A cord hank is pressed down into a pair of tying jaws. This part carries it just in front of them.

Datum: front face of the jaw head, its middle, its lower edge (z = 0). Distances run forward from that face.
- The hank lies lengthwise, front to back. Its longer end points forward, beyond 70 mm.
- Bundles are 20 to 48 mm thick, and every top must lie at z = 95. The operator sets this by hand, without removing the part.
- The head has M4 threads at 31 mm to each side, z = 36.
- Gripper fingers reach down 8 to 42 mm in front of the face, as low as z = 30, and must pass at every setting.
- The press pushes with up to 275 N, its own weight included, 25 mm in front of the face.
- Cord jackets must not be marked or stained.

The fingers need the space right under the hank, so I support it on both sides of them: a saddle against the jaw head, and a lip 67.5 mm further out. A 24 mm strap joins the two, dropped so low that even with the rest fully raised its top is at z = 23.5, under the fingers.

All this is one piece of 3 mm stainless sheet, laser-cut and bent twice. It needs no coating that could rub off on the cord. Left square, the cut edges would mark the jackets, because the press forces the cord onto them with up to 275 N. So the edges of the notch and of the lip are rounded to 1 mm radius on both faces before the sheet is bent, and the lip's upper corners to 5 mm. On a lip as narrow as the strap those corners would leave only 14 mm flat under the cord, so it widens to 36 mm and keeps 26 mm.

The saddle's notch is 50 mm wide, with bevels at its bottom. They don't centre thinner hanks: on the 34 mm flat between them a 20 mm hank can still lie 13 mm to either side, so the gripper must set it down in the middle. Its seat is at z = 47 for the 48 mm bundle. Two slots let it rise 28 mm for the 20 mm one.

By leverage the lip takes 35 % of the press, 96 N. Over 67.5 mm of strap that is 180 MPa, under the steel's proof stress of about 210 MPa.

The part in build123d (millimetres):

```python
"""Hank rest. A saddle before the jaws, with a lip for the hank's long end. It is set on its slots so that the hank's top lies in the crown of the shut jaws.
The origin lies 15 mm behind the jaw head's front face, level with its lower edge; forward is -y. The rest is drawn at its lowest setting."""

from build123d import *

RIGHT, BACK, UP = Vector(1, 0, 0), Vector(0, 1, 0), Vector(0, 0, 1)
CUT = Mode.SUBTRACT


def pm(half, middle=0):
    """The two values that lie half to either side of middle."""
    return (middle - half, middle + half)


def spots(x, y, z):
    """A rectangular pattern: every combination of the coordinates given."""
    xs, ys, zs = (v if isinstance(v, (tuple, list)) else (v,) for v in (x, y, z))
    return [Vector(a, b, c) for a in xs for b in ys for c in zs]


CLEARANCE = {3: 3.4, 4: 4.5, 5: 5.5, 6: 6.6, 8: 9, 10: 11}
TABLE_Z = 670
HANK_TOP, BUNDLES = 841, (20, 48)  # every hank's top, measured from the floor; the thinnest and the thickest hank
HEAD_T = 30
JAW_CYLINDER = (40, 30, 76)
JAWS_Z = TABLE_Z + JAW_CYLINDER[2]
JAW_HOLLOW_D = BUNDLES[1] + 2
HANK_REST_W, HANK_REST_T, HANK_REST_HOLES = 78, 3, spots(pm(31), -HEAD_T / 2, 36)
HANK_SEAT, HANK_REST_RISE = HANK_TOP - BUNDLES[1] - JAWS_Z, BUNDLES[1] - BUNDLES[0]
HANK_REST_Z, HANK_REST_BEVEL, HANK_REST_STRAP = (2, HANK_SEAT + 31), 8, 24
HANK_REST_LIP, HANK_REST_EDGE = 36, 1  # the lip's width, and the radius of the edges that carry the cord
HANK_REST_PATH = [(-84, HANK_SEAT), (-84, -6), (-(HEAD_T + HANK_REST_T) / 2, -6), (-(HEAD_T + HANK_REST_T) / 2, HANK_REST_Z[1])]  # strap


def outline(points, plane=Plane.XY):
    """A face through corners (u, v), or (u, v, radius) for a rounded one."""
    with BuildSketch() as sketch:
        turn = sum(a[0] * b[1] - b[0] * a[1] for a, b in zip(points, [*points[1:], points[0]]))
        Polygon(*[p[:2] for p in (points if turn > 0 else points[::-1])], align=None)
        for u, v, radius in (p for p in points if len(p) == 3):
            fillet(sketch.vertices().sort_by_distance((u, v, 0))[0], radius)
    return plane * sketch.sketch.face()


def prism(points, axis, span, mode=Mode.ADD):
    """An outline extruded over span along "x" (corners in y, z), "y" (in x, z) or "z" (in x, y)."""
    plane, way = {"x": (Plane.YZ, RIGHT), "y": (Plane.XZ, BACK), "z": (Plane.XY, UP)}[axis]
    extrude(Pos(way * span[0]) * outline(points, plane), span[1] - span[0], dir=way, mode=mode)


def band(path, thickness, radius=0):
    """The corners of a strip along path, bent with that inside radius."""
    points = [Vector(*p) for p in path]
    ways = [(b - a).normalized() for a, b in zip(points, points[1:])]
    sides = {1: [], -1: []}
    for point, before, after in zip(points, [ways[0], *ways], [*ways, ways[-1]]):
        mitre, turn = UP.cross(before + after) / (1 + before.dot(after)), before.cross(after).Z
        for side, corners in sides.items():
            corner = point + mitre * side * thickness / 2
            rounding = [radius + thickness * (turn * side < 0)] if radius and abs(turn) > 1e-6 else []
            corners.append((corner.X, corner.Y, *rounding))
    return sides[1] + sides[-1][::-1]


with BuildPart() as rest:
    (low, top), gap, faces = HANK_REST_Z, JAW_HOLLOW_D / 2, pm(HANK_REST_T / 2, HANK_REST_PATH[-1][0])
    prism(band([*HANK_REST_PATH[:-1], (HANK_REST_PATH[-1][0], low)], HANK_REST_T, HANK_REST_T), "x", pm(HANK_REST_STRAP / 2))
    side = [(HANK_REST_W / 2 - 2, low), (HANK_REST_W / 2, low + 2), (HANK_REST_W / 2, top, 3), (gap, top, 8), (gap, HANK_SEAT + HANK_REST_BEVEL, 3), (gap - HANK_REST_BEVEL, HANK_SEAT, 3)]
    lip = [(HANK_REST_STRAP / 2, HANK_SEAT - 15), (HANK_REST_LIP / 2, HANK_SEAT - 9), (HANK_REST_LIP / 2, HANK_SEAT, 5)]
    for half, span in ((side, faces), (lip, pm(HANK_REST_T / 2, HANK_REST_PATH[0][0]))):
        prism(half + [(-x, *more) for x, *more in half[::-1]], "y", span)
    # The rounding follows each smooth outline from the seat round to the bevels at its foot.
    fillet(rest.edges().filter_by(Axis.X).filter_by_position(Axis.Z, *pm(0.1, HANK_SEAT)), HANK_REST_EDGE)
    with BuildSketch(Plane.XZ.offset(-faces[1])), Locations(*[(p.X, p.Z - HANK_REST_RISE / 2) for p in HANK_REST_HOLES]):
        SlotOverall(HANK_REST_RISE + 4, CLEARANCE[4], rotation=90)
    extrude(amount=HANK_REST_T, mode=CUT)

result = rest.part
```
